Close the oil-filled gear case at a robot's shoulder and carry its outer bearings. Measure in mm from the arm's axis, x forward and z up; levels run from the arm's face into the case. The case's joint face is at level 58. Its outline wraps circles of radius 158 at the axis, 103 at (102, -102) and 88 at (141, -27). Twelve M8 threads and two 10 mm dowels sit 11.5 inside it. The hollow axle has a 190 x 32 bearing from level 22 and a 140 x 160 x 10 seal. The intermediate shaft at (102, -102) has a 47 x 18 bearing from level 32, with a 14 x 4 thrust disc behind. The axle's gear wheel reaches into the cover, to level 54 at radius 110 to 130. Buffers on the arm sweep levels 0 to 25 at radius 178 to 214. They must be stopped 45 beyond the radii at 202° and -52°, with 29 kN. The large bearing takes 16 kN, and oil reaches 70 °C. Add two M12 oil plugs, a zero mark at 180° and a pad for a levelling sensor at 118°. Make 1,000 yearly.

The cover needs a deep sump, bearing bosses and two stops in one piece, so it is sand-cast in A356 round one core and milled from both sides. The main bearing seat is fine-bored.

Aluminium outgrows the steel bearing ring by about 190×10⁻⁵×50 = 0.095 mm at 70 °C. The seat is therefore bored 0.1 mm small, which leaves only a slight grip when hot; this is to be tested.

Near the axis the cover comes to 3 mm from the arm. Further out it steps back to level 30, so the buffers pass 5 mm clear. The intermediate shaft's boss ends 174 mm from the axis, inside their path.

Two buttresses on the rim reach down to level 4. Inside their rounded edges they meet the buffers over about 32 x 18 mm: 29,000/(32×18) = 50 MPa.

The dowel holes are 10.07 mm, so the cover slides on although the hole distances scatter. Two M8 jacking threads push it off again.

The part in build123d (millimetres):

```python
"""Shoulder cover.

The arm's axis runs along y through x = 150, z = 486.5. Level 0, the arm's face, is at y = -160; levels run towards +y.
"""

import math
from collections import namedtuple
from types import SimpleNamespace as Sizes
from build123d import *

Ring = namedtuple("Ring", "bore outside width")
Gear = namedtuple("Gear", "module teeth shift start end taper play", defaults=(0, 0.04))  # play: the share of the module that comes off each tooth
Key = namedtuple("Key", "wide high long sunk")  # DIN 6885 A


def polar(radius, angle, about=(0, 0)):
    return about[0] + radius * math.cos(math.radians(angle)), about[1] + radius * math.sin(math.radians(angle))


def bolt_circle(diameter, count, first=0, about=(0, 0)):
    return [polar(diameter / 2, first + 360 * k / count, about) for k in range(count)]


def grown(discs, by):
    return [(u, v, r + by) for u, v, r in discs]


def swung(discs, angle, side, about=(0, 0)):
    """The discs turned by the angle about the origin and set at about; side -1 first mirrors them about the u axis."""
    return [(*polar(side * v, angle + 90, polar(u, angle, about)), r) for u, v, r in discs[::side]]


def centres(a, b):
    return a.module * (a.teeth + b.teeth) / 2


def alloy_seat(ring):
    """The bore in an aluminium gear case, which is warmed to take the ring and still grips it in oil of 70 C."""
    return ring.outside - min(round(0.0007 * ring.outside, 2), 0.1)


SHOULDER_OUT = 150
SHOULDER_UP = 486.5
RANGES = ((-180, 180), (-90, 120), (-245, 65), (-200, 200), (-115, 115), (-400, 400))
DRAFT, STOCK = 1.5, 3
SLOPE = math.tan(math.radians(DRAFT))
SHIM = 0.5  # picked in steps of 0.025 to give a pair of bearings its preload, or a bevel pair its play
PITCH = {3: 0.5, 4: 0.7, 5: 0.8, 6: 1, 8: 1.25, 10: 1.5, 12: 1.75, 16: 2, 20: 2.5, 24: 1.5}
CLEAR = {3: 3.4, 4: 4.5, 5: 5.5, 6: 6.6, 8: 9, 10: 11, 16: 18.5, 20: 22}
SINK = {5: 10, 6: 11, 8: 14}
BIG_MOTOR = Sizes(square=130, long=270, cap=75, plate=12, pilot=110, circle=145, screw=8, boss=(70, 50), shaft=20, rotor=60, stator=104)
TAPER, STROKE, THICKENED = 0.04, 1.5, 0.12
Coil = namedtuple("Coil", "wire free")
Relief = namedtuple("Relief", "d deep")  # the room that a taper roller bearing's cage asks behind its cup
MAIN = Sizes(
    name="Main", motor=BIG_MOTOR, bore=72, pilot=5, collar=168, seat=112, end=159, split=58, back=30, ceiling=114, flange=166,
    outer=Ring(140, 190, 32), outer_at=22, outer_cage=Relief(177, 6), inner=Ring(100, 140, 25), inner_at=116, inner_cage=Relief(131, 5),
    outer_seal=Ring(140, 160, 10), inner_seal=Ring(100, 120, 10), seal_lead=(6, 8), liner=Ring(62, 79, 3),
    wheel=Gear(2.5, 103, -0.5, 54, 92, -TAPER, THICKENED), pinion=Gear(2.5, 12, 0.5, 52, 94, TAPER, -THICKENED), web=(66, 80), spring=Coil(2.5, 28),  # 280 N
    first=Gear(1, 156, -0.4, 94, 110), driver=Gear(1, 13, 0.4, 92, 112), hub=(42, 114), hub_bore=26, key=Key(8, 7, 18, 4),
    foot=Ring(20, 47, 18), head=Ring(17, 40, 16),
    bolts=bolt_circle(98, 12, 15), bolt=10, grip=17, dowel=(59, 0), wheel_bolts=bolt_circle(153, 12), screw=8, rim=21, rim_dowel=(10, 24))
RUN_GAP = 3
DOWEL_ZONE = {10: 0.06, 6: 0.04, 3: 0.03}  # the position tolerance of their holes, by the dowel's size
DOWEL_SLIP = {d: round(d + zone + 0.01, 2) for d, zone in DOWEL_ZONE.items()}  # the reamer for the holes in which they slide
RING_RELIEF = STROKE + 0.5
THRUST_DISC = Ring(6, 14, 4)
PLUG_THREAD = 12
Train = namedtuple("Train", "size axis zero centre lay motor")


def train(size, axis, zero, centre, lay_angle, motor_angle):
    lay = polar(centres(size.wheel, size.pinion), lay_angle, centre)
    return Train(size, axis, zero, centre, lay, polar(centres(size.first, size.driver), motor_angle, lay))


SHOULDER = (SHOULDER_OUT, SHOULDER_UP)
TRAIN_2 = train(MAIN, "y", -160, SHOULDER, -45, 62)
OVERTRAVEL = 2
CASE_2 = [(*SHOULDER, 158), (*TRAIN_2.lay, 103), (*TRAIN_2.motor, 88)]
DAMPER_LONG = 90
DAMPER_ANGLE = 20
DAMPERS = [(90 + side * DAMPER_ANGLE, side) for side in (1, -1)]
SHOULDER_STOPS = [(angle - end + side * OVERTRAVEL, side) for (angle, side), end in zip(DAMPERS, RANGES[1])]
BUTTRESS = [(u, v + DAMPER_LONG / 2, 8) for u, v in ((124, 7), (210, 7), (208, 30), (100, 66))]
ARM_DISC = 122
PLANES = {"x": Plane.YZ, "y": Plane.XZ, "z": Plane.XY}
UNIT = {"x": Vector(1, 0, 0), "y": Vector(0, 1, 0), "z": Vector(0, 0, 1)}


def level_plane(axis, level):
    return Plane(UNIT[axis] * level, PLANES[axis].x_dir, PLANES[axis].z_dir)


def spot(axis, at, level, side=1):
    """The place at (u, v) on a level, with its z along the axis or against it."""
    return Plane(level_plane(axis, level).from_local_coords(tuple(at)), PLANES[axis].x_dir, UNIT[axis] * side).location


def belt_line(discs):
    """Arcs and tangents round the discs."""
    if len(discs) == 1:
        return Wire([Edge.make_circle(discs[0][2], Plane((*discs[0][:2], 0)))])
    pairs = list(zip(discs, [*discs[1:], discs[0]]))
    normals = [math.degrees(math.atan2(b[1] - a[1], b[0] - a[0]) - math.acos((a[2] - b[2]) / math.dist(a[:2], b[:2]))) for a, b in pairs]
    edges = []
    for k, (a, b) in enumerate(pairs):
        turn = (normals[k] - normals[k - 1]) % 360
        edges.append(Edge.make_three_point_arc(*(polar(a[2], normals[k - 1] + turn * f, a) for f in (0, 0.5, 1))))
        edges.append(Edge.make_line(polar(a[2], normals[k], a), polar(b[2], normals[k], b)))
    return Wire(edges)


def outline(axis, discs, level):
    return level_plane(axis, level) * Face(belt_line(discs))


def spaced(discs, inset, count, first=0):
    """Points at even steps round an outline, inside its edge."""
    line = belt_line(grown(discs, -inset))
    return [(round(p.X, 1), round(p.Y, 1)) for p in (line.position_at((k + first) / count) for k in range(count))]


def prism(axis, discs, a, b):
    with BuildPart() as block:
        extrude(outline(axis, discs, min(a, b)), abs(b - a), dir=UNIT[axis])
    return block.part


def arc_slot(axis, radius, angle, wide, a, b, draft=0):
    """Round-ended, about the origin, to that angle on both sides of u; full size at a."""
    with BuildPart() as block:
        with BuildSketch(Plane(spot(axis, (0, 0), a, 1 if b > a else -1))):
            SlotArc(Edge.make_three_point_arc(*(polar(radius, turn) for turn in (-angle, 0, angle))), wide)
        extrude(amount=abs(b - a), taper=draft)
    return block.part


def rim_at(shape, axis, level):
    return [e for e in shape.edges() if all(abs((e @ t).dot(UNIT[axis]) - level) < 1e-3 for t in (0, 0.3, 1))]


def lofted(axis, sections, edges=(0, 0), ruled=True):
    """A body through (level, discs) sections, its first and last edge rounded."""
    with BuildPart() as block:
        loft([outline(axis, discs, level) for level, discs in sections], ruled=ruled)
        for (level, _), radius in zip((sections[0], sections[-1]), edges):
            if radius:
                fillet(rim_at(block, axis, level), radius)
    return block.part


def pad(axis, discs, a, b, edge=0, slope=SLOPE):
    """A drafted boss: full size at a, rounded at b."""
    return lofted(axis, [(a, discs), (b, grown(discs, -abs(b - a) * slope))], (0, edge))


def mixed(a, b, f):
    return [tuple(p + (q - p) * f for p, q in zip(d, e)) for d, e in zip(a, b)]


def revolved(points, blend=0):
    """The (radius, z) section turned about z, its corners off the two ends blended."""
    with BuildPart() as piece:
        with BuildSketch(Plane.XZ) as section_:
            add(Face(Wire.make_polygon(points)))
            if blend:
                low, high = min(z for _, z in points), max(z for _, z in points)
                fillet([v for v in section_.vertices() if v.X > 0 and low < v.Y < high], blend)
        revolve(axis=Axis.Z)
    return piece.part


def dome(points, blend=0):
    return revolved([(0, points[0][1]), *points, (0, points[-1][1])], blend)


Setup = namedtuple("Setup", "name axis side features")  # side: the end of the axis that the tools come from
Flat = namedtuple("Flat", "name discs start level")
Bore = namedtuple("Bore", "name at d start level cored fit", defaults=(0, True))  # cored: the hole that is there before
Groove = namedtuple("Groove", "name radius angle wide start level")
Holes = namedtuple("Holes", "name kind points d start level point", defaults=(140,))  # kind: drill, tap, ream, sink or countersink
LEAD = 0.5


def pilot_hole(holes):
    """Diameter and full depth of the drill that goes first."""
    depth = abs(holes.level - holes.start)
    if holes.kind == "tap":
        return math.ceil(round((holes.d - PITCH[holes.d]) * 10, 3)) / 10, depth + 3 * PITCH[holes.d]
    return (round(holes.d - 0.2, 1), depth + (holes.point == 140)) if holes.kind == "ream" else (holes.d, depth)


def zero_mark(centre, radius, angle, face, floor, long=6):
    """A notch in a rim; it faces its twin on the next link when the axis is at zero."""
    return Flat("zero mark", [(*polar(r, angle, centre), 2) for r in (radius - long, radius + 4)], face, floor)


def hole_shape(holes):
    """One hole, from z = 0 downward."""
    r, depth, (drill, deep) = holes.d / 2, abs(holes.level - holes.start), pilot_hole(holes)
    if holes.kind == "sink":
        return dome([(r, -depth), (r, 0)])
    if holes.kind == "countersink":
        return revolved([(0, 0), (0, -r), (r, 0)])
    step = [(drill / 2, -deep), (drill / 2, -depth)] if deep > depth else []
    return revolved([(0, 0), (0, -deep - drill / 2 / math.tan(math.radians(holes.point / 2))), *step, (r, -depth), (r, 0)])


def case_screws(t, case):
    return spaced(case, t.size.rim / 2 + 1, 12 if t.size is MAIN else 10, 0.4)


def case_dowels(t, case):
    return spaced(case, t.size.rim / 2 + 1, 2)


def foot_at(s):
    """The level of the lay shaft's bearing in the cover; like the other one it stands off the gears by more than the shaft's stroke."""
    return s.pinion.start - RING_RELIEF - s.foot.width


def seal_backs(s):
    """The levels of the outer and the inner seal's back, each beyond its bearing's cage."""
    return s.outer_at - s.outer_cage.deep - s.outer_seal.width, s.inner_at + s.inner.width + s.inner_cage.deep + s.inner_seal.width


def lay_boss_top(s):
    """The level of the cover's boss round the pinion's bearing; it stays clear of the wheel's rim."""
    return s.split if s.wheel.start > s.split else s.wheel.start - RUN_GAP


def lay_boss(t):
    """What stands out of a cover behind the pinion's bearing."""
    s = t.size
    return pad(t.axis, [(*t.lay, s.foot.outside / 2 + 7)], t.zero + s.back + 2, t.zero + foot_at(s) - THRUST_DISC.width - 4, 2)


def cover_cuts(t, case, plugs, mark):
    """mark: the radius and angle of the axis's zero mark."""
    s, z = t.size, t.zero
    face, cored, floor, foot = z + s.split, s.outer.bore - 6, z + s.outer_at - SHIM, z + foot_at(s)
    cage = z + s.outer_at - s.outer_cage.deep
    jacks = Holes("jacking threads", "tap", spaced(case, s.rim / 2 + 1, 2, 0.96), s.screw, face, face - s.grip)
    return [Setup("joint side", t.axis, 1, [
                Flat("joint face", grown(case, 75), face + STOCK, face),
                Bore("axle bearing seat", t.centre, alloy_seat(s.outer), face, floor, cored),
                Bore("cage relief", t.centre, s.outer_cage.d, floor, cage, cored, False),
                Bore("seal seat", t.centre, s.outer_seal.outside, cage, z + seal_backs(s)[0], cored),
                Bore("axle passage", t.centre, s.outer.bore + 4, z + seal_backs(s)[0], z + RUN_GAP - 0.5, cored, False),
                Bore("pinion bearing seat", t.lay, alloy_seat(s.foot), z + lay_boss_top(s), foot),
                Bore("inner ring relief", t.lay, s.foot.outside - 7, foot, foot - RING_RELIEF, 0, False),
                Bore("thrust disc seat", t.lay, THRUST_DISC.outside, foot - RING_RELIEF, foot - THRUST_DISC.width),
                Holes("cover screws", "drill", case_screws(t, case), CLEAR[s.screw], face, face - s.grip - 1),
                Holes("jacking holes", "drill", jacks.points, pilot_hole(jacks)[0], face, face - s.grip - 6), jacks,
                Holes("dowels", "ream", case_dowels(t, case), DOWEL_SLIP[s.rim_dowel[0]], face, face - s.rim_dowel[1] / 2 - 1),
                Holes("oil plugs", "tap", plugs, PLUG_THREAD, face, z + s.back - 1)]),
            Setup("outside", t.axis, -1, [
                Holes("counterbores", "sink", case_screws(t, case) + jacks.points, SINK[s.screw], z + RUN_GAP - 1, face - s.grip),
                Holes("plug seats", "sink", plugs, 20, z + s.back - 4, z + s.back + 2),
                zero_mark(t.centre, *mark, z + RUN_GAP, z + RUN_GAP + 3)])]


def cast(skin, *rooms):
    with BuildPart() as casting:
        add(skin)
        for room in rooms:
            add(room, mode=Mode.SUBTRACT)
    return casting.part


SHOULDER_PLUGS = [(262, 322), (326, 500)]
SHOULDER_COVER_CUTS = cover_cuts(TRAIN_2, CASE_2, SHOULDER_PLUGS, (ARM_DISC + 2, 180))


def cover_room(t, pockets):
    """The sump of a gear cover: its pockets (discs, level), less the bearing bosses, with the cored bore."""
    s, z = t.size, t.zero
    mouth, r = z + s.split + STOCK + 1, s.outer.outside / 2 - STOCK
    boss = mouth + 1 if lay_boss_top(s) == s.split else z + lay_boss_top(s)
    with BuildPart() as room:
        for discs, level in pockets:
            add(pad(t.axis, discs, mouth, z + level, 5))
        add(pad(t.axis, [(*t.centre, r + 15)], z, mouth + 1), mode=Mode.SUBTRACT)
        add(pad(t.axis, mixed([(*t.lay, s.foot.outside / 2 + 10)] * 2, [(*t.lay, s.foot.outside / 2 + 10), (*t.centre, s.foot.outside / 2 + 10)], 0.5), z, boss), mode=Mode.SUBTRACT)
        with Locations(spot(t.axis, t.centre, z)):
            add(dome([(s.outer.bore / 2 - 2, RUN_GAP - 1), (s.outer.bore / 2 - 1, s.outer_at + STOCK), (r - 1.5, s.outer_at + STOCK), (r, mouth - z)]))
    return room.part


def shoulder_cover_skin():
    y, face = TRAIN_2.zero, TRAIN_2.zero + MAIN.split + STOCK
    with BuildPart() as cover:
        add(pad("y", CASE_2, face, y + MAIN.back, 8))
        add(lofted("y", [(y + MAIN.back + 10, [(*SHOULDER, 155)]), (y + RUN_GAP, [(*SHOULDER, ARM_DISC + 2)])], (0, 5)))
        add(pad("y", [(*polar(178, 118, SHOULDER), 18), (*polar(130, 118, SHOULDER), 24)], face, y + MAIN.back + 1, 4))  # pad for a levelling sensor
        add(lay_boss(TRAIN_2))
        for stop in SHOULDER_STOPS:
            add(pad("y", swung(BUTTRESS, *stop, SHOULDER), face, y + RUN_GAP + 1, 3))
    return cover.part


def shoulder_cover_room():
    return cover_room(TRAIN_2, [(grown(CASE_2, -MAIN.rim), MAIN.back + 10)])


blank = cast(shoulder_cover_skin(), shoulder_cover_room())
setups = SHOULDER_COVER_CUTS

with BuildPart() as piece:
    add(blank)
    for _, axis, side, features in setups:
        for f in features:
            if isinstance(f, Flat):
                add(prism(axis, f.discs, f.start + side, f.level), mode=Mode.SUBTRACT, clean=False)
            elif isinstance(f, Groove):
                add(arc_slot(axis, f.radius, f.angle, f.wide, f.start + side, f.level), mode=Mode.SUBTRACT, clean=False)
            elif isinstance(f, Bore):
                r, lead = f.d / 2, LEAD * f.fit
                with Locations(spot(axis, f.at, f.start, side)):
                    add(dome([(r, -abs(f.level - f.start)), (r, -LEAD), (r + lead, 0)] if lead else [(r, -abs(f.level - f.start)), (r, 0)]), mode=Mode.SUBTRACT, clean=False)
            else:
                with Locations(*[spot(axis, p, f.start, side) for p in f.points]):
                    add(hole_shape(f), mode=Mode.SUBTRACT, clean=False)

result = piece.part
```
